- Driven arm of a parallelogram that lifts a crawler's camera; one on each side, 300 a year.
- Datum: the driving shaft's axis, which has a square end, 8.97 mm across its flats.
- Far pivot at 290 mm: a pressed plastic bush, 10 mm outside, 4.5 mm long behind its flange.
- A 6 mm bar for gas springs crosses at 50 mm.
- Travel: 8° to 62° above horizontal. Both ends must be stopped by one fixed 8 mm pin, 26.5 mm from the shaft, at 86.5° above horizontal.
- Torque: 20 N m a link. Submerged in sewage.

Everything here lies in one plane, so I laser-cut it from 5 mm 304 sheet, with the square 0.3 mm small, then ream the bush's hole and broach the square to 9 mm, +0.02. The laser alone holds about 0.1 mm. That much slack on the square is over 3 mm at the far pivot, more than the 2.5 mm that the arm bends under its 20 N m, so the tighter link would carry most of the load. The same flat part, turned over, serves the other side.

The arm is 14 mm deep. Just outside the shaft's boss, 19 N m on 5 × 14² / 6 = 163 mm³ gives 117 MPa, against about 205 at yield. If one link took all 40 N m its edges would yield, so both must share. Round the square the boss grows to 24 mm, and round the two holes to 18 mm. Five millimetres also holds the whole bush.

For the stops, the arm's upper edge meets the pin at 62°. A second finger, 10 mm wide and 98.4° above the arm, meets the same pin from the other side at 8°. Its straight edge reaches 25 mm, just past the contact at 24.9.

The model, in OpenSCAD:

```openscad
// Upper link, along +x from the shaft's axis; its upper edge faces -y.

$fn = 96;

PLAY = 0.1;
LINK_L = 290;
LINK_W = 14;
LINK_T = 5;
LIFT_RANGE = [8, 62];
LIFT_SQUARE = 9;
STOP_PIN = [8, 30];
STOP_R = 26.5;
HORN_W = 10;
HORN_L = 25;
STOP_ANGLE = LIFT_RANGE[1] + asin((LINK_W + STOP_PIN[0]) / 2 / STOP_R);
HORN_ANGLE = STOP_ANGLE - LIFT_RANGE[0] + asin((HORN_W + STOP_PIN[0]) / 2 / STOP_R);
BAR_AT = 50;
SPRING_PIN = 6;
BUSH = [8, 10, 5.5, 15];

// A round-ended bar along +x, from the origin to a centre at length l.
module slot(l, w) {
    hull() {
        circle(d = w);
        translate([l, 0]) circle(d = w);
    }
}

module link_outline(root_r) {
    difference() {
        union() {
            slot(LINK_L, LINK_W);
            circle(root_r);
            translate([LINK_L, 0]) circle(LINK_W / 2 + 2);
        }
        translate([LINK_L, 0]) circle(d = BUSH[1]);
    }
}

module upper_link() {
    linear_extrude(LINK_T)
        difference() {
            union() {
                link_outline(12);
                rotate(-HORN_ANGLE) slot(HORN_L, HORN_W);
                translate([BAR_AT, 0]) circle(LINK_W / 2 + 2);
            }
            square(LIFT_SQUARE, center = true);
            translate([BAR_AT, 0]) circle(SPRING_PIN / 2 + PLAY);
        }
}

upper_link();
```
